What the user touches on this mixer is your part: a pad that takes the tip of any capped tube from 0.5 to 50 ml, or a flat vial, and starts the motor when pressed. The start should need less than 8 N, and the motor must stop when the tube lifts.

The pad sits on a plate 71 mm square, corners R7, 2 mm thick, with 2 mm of flat, free ledge under its edge. At the corners the ledge is narrower: the plate's skirt stands 1.8 mm in from the edge, and its R1 root leaves 0.8 mm flat. Each side has a notch 18 long and 1 deep at its middle. At the plate's centre a button, 8 mm across, stands 1 mm proud and must go down by 1 mm. The plate runs round a 4 mm circle at up to 3,200 rpm, and the pad has to stay on. Spills should run off past the plate's edge. Under the ledge, fixed parts stay at least 9 mm below the plate's top.

People take it off by hand, without tools, wash it and autoclave it at 121 °C. Plan for 10,000 a year.

Autoclaving, bending at each start and a grip without tools all suit silicone, compression-moulded in one piece.

To start anywhere in the cup, the top is a free dome with a 3 mm wall that stands only on its rim, outside radius 32.5. A boss under the middle hangs 0.2 mm above the button, so the resting pad doesn't press it. The cup is a dish about 21 mm across and 4.4 deep, which centres round and conical tips; a flat vial sits across its rim. Air leaves through two 3 mm slots that open into the plate's notches.

The pocket is 70.4 mm square, so it is stretched 0.3 mm a side over the plate. A lip hooks 1.2 mm under each corner and slopes both ways: one slope lets it on, the other draws the pad down and lets it off. Its crest lies 0.3 mm below the plate, so it passes the skirt's rounded root with nearly 0.2 mm to spare. The middle 46 mm of each side has no lip, so it peels off corner by corner.

The part in build123d (millimetres):

```python
"""Pad."""

from functools import cache
from build123d import *

PLATE_Z = 75.8
PLATE_T = 2
PLATE_W = 71
PLATE_R = 7
BUTTON_KEY = 8
TOUCH_TRAVEL = 1
PAD_W, PAD_R, PAD_Z, PAD_TOP, PAD_SLOPE, DOME_R = 77, 4, 74.3, 85.5, 11, 180
CUP_D, CUP_DEPTH = 21, 4.4
PAD_WALL, PAD_FREE_R, PAD_LIP, PAD_STRETCH, PAD_GAP, VENT_W = 3, 32.5, 1.2, 0.3, 0.2, 3
LIP_LEAD, LIP_CREST, LIP_RAMP, LIP_GAP = 0.9, 0.3, 0.5, 46  # the lip's heights, from below, and how much of each side is free of it
UP = (Align.CENTER, Align.CENTER, Align.MIN)


def ball(radius, top):
    """A ball by the height of its top, with its seam out of the way."""
    return Solid.make_sphere(radius, Plane((0, 0, top - radius), x_dir=(0, 0, -1), z_dir=(1, 0, 0)))


@cache
def make_pad():
    """Domed silicone pad, which stands on its rim alone, so that any vessel over the cup sinks it on to the touch button.

    z = 0 is the pad's lower edge, 3.5 mm below the plate's top; PLATE_Z, PAD_Z and PAD_TOP are heights above the bench.
    """
    top, seat = PAD_TOP - PAD_Z, PLATE_Z + PLATE_T - PAD_Z
    cup_r, boss = CUP_D**2 / (8 * CUP_DEPTH) + CUP_DEPTH / 2, seat + TOUCH_TRAVEL + PAD_GAP
    with BuildPart() as hollow:
        with BuildSketch(Plane.XZ):
            with BuildLine():
                inner, outer = ((r, top - r**2 / (2 * DOME_R) - PAD_WALL) for r in (CUP_D / 2 + 4.5, PAD_FREE_R))
                RadiusArc(inner, outer, DOME_R)
                Polyline(outer, (PAD_FREE_R, seat), (0, seat), (0, boss), (BUTTON_KEY / 2 + 1, boss), inner)
            make_face()
        revolve(axis=Axis.Z)
    with BuildPart() as pad:
        with BuildSketch():
            RectangleRounded(PAD_W, PAD_W, PAD_R)
        extrude(amount=top + 1, taper=PAD_SLOPE)
        add(ball(DOME_R, top), mode=Mode.INTERSECT)
        fillet(pad.faces().filter_by(GeomType.SPHERE)[0].edges(), 1.2)
        add(ball(cup_r, top - CUP_DEPTH + 2 * cup_r).rotate(Axis((0, 0, top - CUP_DEPTH + cup_r), (1, 0, 0)), 180), mode=Mode.SUBTRACT)
        fillet(pad.edges(Select.LAST).sort_by(SortBy.LENGTH)[-1], 2)
        # The pocket is stretched over the plate; a lip that slopes both ways hooks under each corner and draws the pad down
        crest, pocket = LIP_LEAD + LIP_CREST, PLATE_W - 2 * PAD_STRETCH
        for z, inset in ((0, 0), (LIP_LEAD, PAD_LIP), (crest, PAD_LIP), (crest + LIP_RAMP, PAD_STRETCH), (seat, PAD_STRETCH)):
            with BuildSketch(Plane.XY.offset(z)):
                RectangleRounded(PLATE_W - 2 * inset, PLATE_W - 2 * inset, PLATE_R - inset)
        loft(ruled=True, mode=Mode.SUBTRACT)
        with PolarLocations(0, 2, 0, 180):
            Box(LIP_GAP, pocket, seat, align=UP, mode=Mode.SUBTRACT)
        add(hollow.part, mode=Mode.SUBTRACT)
        Box(VENT_W, pocket, seat + 1, align=UP, mode=Mode.SUBTRACT)  # the dome breathes downward through the plate's notches
    return pad.part


result = make_pad()
```
